The front end of a hollow input shaft needs a bearing seat, a seal and a cover in the turning output of a robot reducer. Heights are from the front face of the output gear.

- Output gear: 85 mm across, with a recess 67 mm wide and 2.5 mm deep. Round the recess an O-ring of 1 mm cord lies in a groove in the front face, 68.5 to 71.5 mm across and 0.8 mm deep. Behind the gear lie sixteen M4 and four M3 threads on 78 mm, each M3 midway between two M4.
- Driven link: a 64.5 mm register bore, bolted with those M4.
- Shaft bearing: 40 x 52 x 7, from 1.5 mm below to 5.5 mm above the datum. A wave washer, 51.6 mm outside, presses it down with 200 N when squeezed to 1.2 mm.
- Shaft seal: 38 x 44 x 3. The shaft ends at 12 mm.
- Fixed bolt heads stand round the plate, outside 95 mm.
- Grease stays inside in any position.
- 2,000 a year.

Bearing, link and gear must share one axis, so the plate is turned from C45 with all its registers on one part.

Behind, a 66.98 mm spigot 2.3 mm long enters the gear's recess without reaching its floor, so the flat faces meet and squeeze the gear's O-ring, which keeps the grease from the screw holes. In front, a 64.5 mm boss centres the link and ends level with the shaft.

The 52 mm bearing seat has its shoulder at 6.7 mm. That leaves exactly 1.2 mm above the bearing for the wave washer, which sets the preload without shims. A rib with a 41.5 mm bore separates the bearing from the seal, which has its own 44 mm seat in the front face.

The plate is 7.5 mm thick at the bolts. M3 heads sink 3.2 mm into it, so they lie below the face that the link seats on, and 4.3 mm remains under them. Its 89.5 mm outside turns clear of the fixed bolt heads.

The model, in OpenSCAD:

```openscad
// Hollow 25 front plate. The output gear's front face, from which the brief gives heights, lies at z = 9; +z points to the front.

$fn = 96;
eps = 0.01;

EDGE = 0.3;  // usual chamfer
CORNER = -0.4;  // usual inside corner; in an outline a negative edge is a radius
FIT = 0.02;  // play of a pilot in its H7 bore

// z = 0 is the outer ring's face; the output lies toward +z.
inner_bore = 67;
out_circle = 78;
out_count = 16;
out_clearance = 4.5;  // M4, ISO 273
out_edge = 0.1;
spline_z = 9;
recess_z = 6.5;
plate_d = 89.5;  // h7, for the driven link
plate_z = 16.5;
boss_d = 64.5;
face_z = 21;
join_count = 4;
join_clearance = 3.4;  // M3, ISO 273
join_sink = [6, 3.2];  // counterbore: diameter, depth
bearing = [40, 52, 7];  // 6808
front_bearing_z = 7.5;
washer_room = 1.2;
shaft_seal = [38, 44, 3];
seal_land = 3.2;

spigot_d = inner_bore - FIT;
spigot_z = recess_z + 0.2;

// Outline through the plate, from its outer face: seal seat, rib, relief and bearing seat.
seal_d = shaft_seal[1];
seat_d = bearing[1];
seal_z = face_z - seal_land;
shoulder_z = front_bearing_z + bearing[2] + washer_room;
relief_z = shoulder_z + 0.4;
rib_d = seal_d - 2.5;
relief_d = seat_d - 3;

plate_bore = [
    [seal_d, face_z, 0.2], [seal_d, seal_z], [rib_d, seal_z], [rib_d, relief_z], [relief_d, relief_z],
    [relief_d, shoulder_z], [seat_d, shoulder_z], [seat_d, spigot_z, EDGE]
];

front_plate_outline = concat([
    [spigot_d, spigot_z, EDGE], [spigot_d, spline_z], [plate_d, spline_z, EDGE], [plate_d, plate_z, 0.4], [boss_d, plate_z, CORNER],
    [boss_d, face_z, 0.4]
], plate_bore);

function point(corner) = [corner[0] / 2, corner[1]];
function unit(v) = v / norm(v);

// Points of a square corner at p, where u and v point along its sides.
function worked_corner(p, u, v, edge) =
    edge == 0 ? [p] :
    edge > 0 ? [p + edge * u, p + edge * v] :
    [for (a = [0 : 7.5 : 90]) p - edge * ((1 - sin(a)) * u + (1 - cos(a)) * v)];

// Profile for a revolve about z. Corners are [diameter, z], then a chamfer or a negative radius.
module half_section(outline) {
    n = len(outline);
    polygon([
        for (i = [0 : n - 1])
            let (
                p = point(outline[i]),
                u = unit(point(outline[(i + n - 1) % n]) - p),
                v = unit(point(outline[(i + 1) % n]) - p),
                edge = len(outline[i]) > 2 ? outline[i][2] : 0
            )
            each worked_corner(p, u, v, edge)
    ]);
}

// A circle of like holes; first is the angle of the first hole.
module polar(circle_d, count, first = 0) {
    for (k = [0 : count - 1])
        rotate([0, 0, first + k * 360 / count])
            translate([circle_d / 2, 0, 0])
                children();
}

module through_hole(d) {
    translate([0, 0, spline_z - eps])
        cylinder(h = plate_z - spline_z + 2 * eps, d = d);
}

module link_hole() {
    through_hole(out_clearance);
    // chamfer at the mouth
    translate([0, 0, plate_z - out_edge])
        cylinder(h = out_edge + eps, d1 = out_clearance, d2 = out_clearance + 2 * (out_edge + eps));
}

module front_screw_hole() {
    through_hole(join_clearance);
    translate([0, 0, plate_z - join_sink[1]])
        cylinder(h = join_sink[1] + eps, d = join_sink[0]);
}

difference() {
    rotate_extrude($fn = 192)
        half_section(front_plate_outline);

    // output holes
    polar(out_circle, out_count)
        link_hole();

    // front screw holes
    polar(out_circle, join_count, 180 / out_count)
        front_screw_hole();
}
```
